People must be able to strike the emergency stop on a driverless truck's flank with a flat hand, but things brushing past above or below should not catch behind its head. Design the housing that carries and shields the button.

The button needs a 22.5 mm panel hole. In front of the panel it stands 43 mm high, with a 40 mm head. Behind it the body is 45 mm deep and at most 22 mm across, held by a ring nut 26 mm across flats.

The housing sits on a 2 mm steel wall. Centred on the button's axis, the wall has a 30 mm hole for the leads, and two 4 mm screw holes 26 mm above and below. Screws come from inside. A removable cover has a 73 mm wide slot that slides past the housing. Indoors, with occasional knocks. 200 a year.

For 200 a year a mould isn't worth its price, so the guard is sintered in PA12, a tough nylon, and dyed yellow.

It is a collar of 70 outside, which leaves 1.5 each side in the cover's slot. A 4 mm floor with the 22.5 hole has its face 42 above the wall. The button's 45 mm body then hangs inside the collar and passes only 1 beyond the wall's inner face.

Above the floor the collar continues as two horns, above and below the button, to 70. A slot 46 wide between them leaves the front and rear open to the fingers. The head's face stands 15 beyond the horns, so a flat hand always reaches it. The price is that a flat object pressed on the flank can trip it too.

Two 12 mm bosses inside take thread-forming screws in 2.8 holes, 15 deep. They stay 5 clear of the ring nut's corners.

CAD program (CadQuery, mm):

```python
"""Stop guard."""

import cadquery as cq

SWITCH_HOLE = 22.5
GUARD_D = 70
GUARD_L = 70
GUARD_FLOOR = 42
GUARD_SCREWS = 52
SIDES = (-1, 1)


def make_stop_guard():
    """A collar whose two horns shield the stop button. The wall's outer face is z = 0 and z points out from it; on the truck, +y is up."""
    collar = (
        cq.Workplane("XZ")
        .polyline([
            ((GUARD_D - 8) / 2, 0),
            (GUARD_D / 2, 0),
            (GUARD_D / 2, GUARD_L),
            ((GUARD_D - 10) / 2, GUARD_L),
            ((GUARD_D - 10) / 2, GUARD_FLOOR),
            (SWITCH_HOLE / 2, GUARD_FLOOR),
            (SWITCH_HOLE / 2, GUARD_FLOOR - 4),
            ((GUARD_D - 8) / 2, GUARD_FLOOR - 4),
        ])
        .close()
        .revolve(360, (0, 0, 0), (0, 1, 0))
        .faces(">Z").edges().fillet(1.5)
    )
    gap = (
        cq.Workplane("XY", origin=(0, 0, GUARD_FLOOR + 2))
        .box(2 * GUARD_D, 46, GUARD_L + 40 - (GUARD_FLOOR + 2), centered=(True, True, False))
        .edges("|X").fillet(20)
    )
    screws = [(0, s * GUARD_SCREWS / 2) for s in SIDES]
    bosses = cq.Workplane("XY").pushPoints(screws).circle(12 / 2).extrude(GUARD_FLOOR - 4)
    holes = cq.Workplane("XY").pushPoints(screws).circle(2.8 / 2).extrude(15)
    return collar.cut(gap).union(bosses).cut(holes)


result = make_stop_guard()
```
